A phone dock's turning body must not lift off its fixed base. Design the piece under the centre screw that prevents it.

- Datum: the top face of a plastic bush, from 5.8 to 6.4 mm radius, on which your part is clamped.
- Screw: 2.2 mm thread-forming, head 4.2 mm across.
- Turning sleeve: its ABS top face lies 0.3 mm below the datum, from 6.8 to 8.1 mm radius. It rubs on your part when the body is lifted.
- Room: a circuit board with an opening 17 mm across is lowered over it afterwards.

The screw clamps your part to the bush with about 50 N, which covers the 12.5 N of a spring under the bush. When someone carries the dock by its body with a tripod hanging below, the sleeve adds 10 N. Dry rooms, some grease. Yearly need: 50,000.

A flat ring is enough, since the 0.3 mm of end play already lies in the heights of bush and sleeve. At 16 mm across it passes through the board's opening with 0.5 mm all round, and overlaps the sleeve by about 1.2 mm. The 2.4 mm hole clears the screw.

It bends round the screw's head. Taking the head's edge as 13.2 mm of width, the moment is 10 N × 5.3 mm + 50 N × 4 mm = 253 N mm. At 1.2 mm thick the section modulus is 3.2 mm³, which gives 80 MPa, well under mild steel's yield.

DC01 strip is pierced and blanked in one stroke, which keeps the hole central. Tumbling takes off the burr that would cut the sleeve, and zinc keeps off rust.

CAD program (CadQuery, mm):

```python
"""Keeper washer."""

import cadquery as cq

keeper_d, keeper_bore, keeper_t = 16, 2.4, 1.2

result = (
    cq.Workplane("XY")
    .circle(keeper_d / 2)
    .circle(keeper_bore / 2)
    .extrude(keeper_t)
)
```
